- Job: lies between nine M10 screw heads and an aluminium casting, and keeps the heads from sinking in.
- Datum: the centre of the screw circle, on the casting's underside.
- Screws: nine M10, evenly spaced on Ø125, heads Ø16, each tightened to 38 kN.
- Casting: a flat machined pad out to Ø149, with Ø11 holes. It yields at 165 MPa.
- Inside the circle stands a hose fitting, Ø12, centred 44 mm from the middle.
- Static load; dry room, some damp.
- 300 a year.

A bare head would press on the casting with 38 kN / 106 mm² = 360 MPa, twice its yield. Confined mild steel stands that, so a steel ring takes the heads and spreads the load.

Through 4.76 mm of plate the pressure widens at about 45°, from Ø16 to Ø25.5. The ring's edges trim that patch to roughly 370 mm², which leaves about 100 MPa on the aluminium.

The ring runs from Ø103 to Ø145. The outside stays on the pad. The inside clears the hose fitting by 1.5 mm, so it can't go much further in. One ring in place of nine washers also can't be put together with a piece missing.

It is a flat shape with round holes, so it is laser cut from S235 and zinc plated. The holes are Ø11, like those in the casting.

The part in CadQuery (millimetres):

```python
"""J1 pressure ring."""

import cadquery as cq

CLEARANCE = {3: 3.4, 4: 4.5, 5: 5.5, 6: 6.6, 8: 9, 10: 11}
RING_T, RING_OUT, RING_IN = 4.76, 10, 11  # steel rings under the carriers' screws: thickness, and width outside and inside the bolt circle


class Cycloidal:
    """A two-stage cycloidal reducer. Its case flange bears at z = 0, the carrier's face looks to +z."""

    def __init__(self, carrier_pcd, carrier_screws):
        self.carrier_pcd = carrier_pcd
        self.carrier_screws = carrier_screws


RV1 = Cycloidal(carrier_pcd=125, carrier_screws=9)


def pressure_ring_blank(rv):
    """It spreads the 38 kN of each M10 screw, to 100 MPa on the casting."""
    return (
        cq.Workplane("XY")
        .circle(rv.carrier_pcd / 2 + RING_OUT)
        .circle(rv.carrier_pcd / 2 - RING_IN)
        .polarArray(rv.carrier_pcd / 2, 0, 360, rv.carrier_screws)
        .circle(CLEARANCE[10] / 2)
    )


result = pressure_ring_blank(RV1).extrude(RING_T)
```
